Cables for a whole factory arm, a sleeved bundle 26.2 mm thick, rise through the hollow shaft of its base reducer, which spins at over 3,000 rpm; a liner must keep the two apart while the bundle twists by ±170°. Depths count down from the top of the turret's hub: the hub's 34.1 mm bore runs from 0 to 17.5 mm, the shaft's 36 mm bore from 19 to 79 mm, and a belt pulley on the shaft, bored 36 mm as far as 90 mm and 54 mm from there, ends at 101 mm. A bought nylon bush for 34 mm tube goes over each end to guard the cables; it is 38 mm outside, covers 5 mm of the tube and has fingers that catch 3.5 mm from the end, 0.4 mm deep. The liner turns with the turret, and 1,500 are wanted yearly.

Everything here is round and the load is only rubbing, so I saw 6061-T6 tube of 34 × 1.5 mm to length instead of turning a piece from bar.

The outside fits the hub's bore with 0.1 mm for adhesive over 17.5 mm of length, and clears the spinning shaft by 1 mm all round. Ordinary drawn tube varies by about ±0.1 mm, which could leave the adhesive no room, so the order must ask for an outside of 34 mm +0/−0.05 mm. The 31 mm inside leaves 2.4 mm round the bundle, so it can twist.

The length is 109 mm. The top stands 6 mm above the hub, which gives the bush its 5 mm. The bottom ends 2 mm beyond the pulley, so the cables never meet a turning edge. The bush there reaches 3 mm into the pulley's 54 mm bore, and clears it by 8 mm all round.

Nylon creeps out of a plain press fit, so each end has a groove for the bush's fingers, cut on the lathe. It is 2 mm wide and 0.4 mm deep and starts 3.5 mm from the end. That leaves 1.1 mm of wall, enough for a tube that carries no load.

The part in OpenSCAD (millimetres):

```openscad
// J1 cable tube. z = 0 is its top end, 6 mm above the hub, and z runs down.

$fn = 96;

eps = 0.01;
J1_TUBE = [31, 34, 109];  // bore, outside, length
SNAP_LAND = 3.5;
SNAP_W = 2;
SNAP_DEPTH = 0.4;  // the groove behind each end of a tube

module sleeve(bore, d, length) {
    difference() {
        cylinder(d = d, h = length);
        translate([0, 0, -eps]) cylinder(d = bore, h = length + 2 * eps);
    }
}

// The groove for a bush, from z = 0 up.
module snap_groove(tube) {
    d = tube[1];
    sleeve(d - 2 * SNAP_DEPTH, d + 1, SNAP_W);
}

difference() {
    sleeve(J1_TUBE[0], J1_TUBE[1], J1_TUBE[2]);
    for (level = [SNAP_LAND, J1_TUBE[2] - SNAP_LAND - SNAP_W])
        translate([0, 0, level]) snap_groove(J1_TUBE);
}
```
